Electronics for one end of a robot are wired on the bench and lowered in as a unit on this plate. Datum: plate centre, upper face.

- Two steel rails below, 66 x 16 mm, centred at (24, ±125), have M5 threads at x = 0 and 48.
- Motor driver: M4 at (±51, -84 ±25). Its heat must reach the rails.
- Power module: M4 at (-47, -4) and (29, -4).
- Control board: four press-in standoffs, 4.2 mm across, at (±47, 82 ±31).
- The units' lugs are 3 mm thick, on M4 x 8 screws.
- On the way down it passes axle screw heads at x = -27, which reach in to y = ±128, and an adjuster's head near (-55, -119).
- 60 a year.

The plate is both carrier and heat path, so I take 5 mm 6061. It conducts well, and its thickness gives each M4 x 8 screw 5 mm of thread after the 3 mm lug. No nuts are then needed underneath, where nobody could reach them.

The outline follows the way in. The plate is 114 mm long and 238 mm wide where it passes the axle screws and the adjuster. From x = -8 onward it widens to 266 mm, so that it lies on the rails and reaches their threads. Corners are rounded to 6 mm, which also helps it past the adjuster.

The outline and the four 5.5 mm fixing holes are laser-cut. The six M4 holes are drilled and tapped, and the four 4.2 mm holes reamed for the standoffs.

The part in CadQuery (millimetres):

```python
"""Control plate. Its underside lies on z = 0, so the brief's datum, the upper face, is at z = 5."""

import cadquery as cq

M4 = 4
M5_HOLE = 5.5
PLATE_R = 6
SHELF_L = 114
SHELF_W = 266
SHELF_T = 5
SHELF_WAIST, SHELF_EAR_X = 238, -8  # narrower where it passes the axle screws and the jack screw
RAIL_X = 24
RAIL_S = 125
RAIL_HOLES = [(-24, 0), (24, 0)]
SHELF_SCREWS = [(RAIL_X + x, y) for x, _ in RAIL_HOLES for y in (-RAIL_S, RAIL_S)]
DRIVER = (0, -84), [(x, y) for x in (-51, 51) for y in (-25, 25)]
CONVERTER = (-9, -4), [(-38, 0), (38, 0)]
BOARD = (0, 82), [(x, y) for x in (-47, 47) for y in (-31, 31)]
PILLAR_D = 4.2


def screws_of(*units):
    """Where the screws of these units stand on their plate."""
    return [(x + u, y + v) for (x, y), screws in units for u, v in screws]


CONTROL_SCREWS = screws_of(DRIVER, CONVERTER)


def shelf_blank():
    waist = (
        cq.Workplane("XY")
        .box(SHELF_L, SHELF_WAIST, SHELF_T, centered=(True, True, False))
        .edges("|Z")
        .fillet(PLATE_R)
    )
    ears = (
        cq.Workplane("XY", origin=(SHELF_EAR_X, 0, 0))
        .box(SHELF_L / 2 - SHELF_EAR_X, SHELF_W, SHELF_T, centered=(False, True, False))
        .edges("|Z")
        .fillet(PLATE_R)
    )
    return waist.union(ears)


tapped = CONTROL_SCREWS
pillars = screws_of(BOARD)

plate = (
    shelf_blank()
    .faces(">Z")
    .workplane(origin=(0, 0, 0))
    .pushPoints(SHELF_SCREWS)
    .hole(M5_HOLE)
    .pushPoints(tapped)
    .hole(M4)
    .pushPoints(pillars)
    .hole(PILLAR_D)
)

result = plate
```
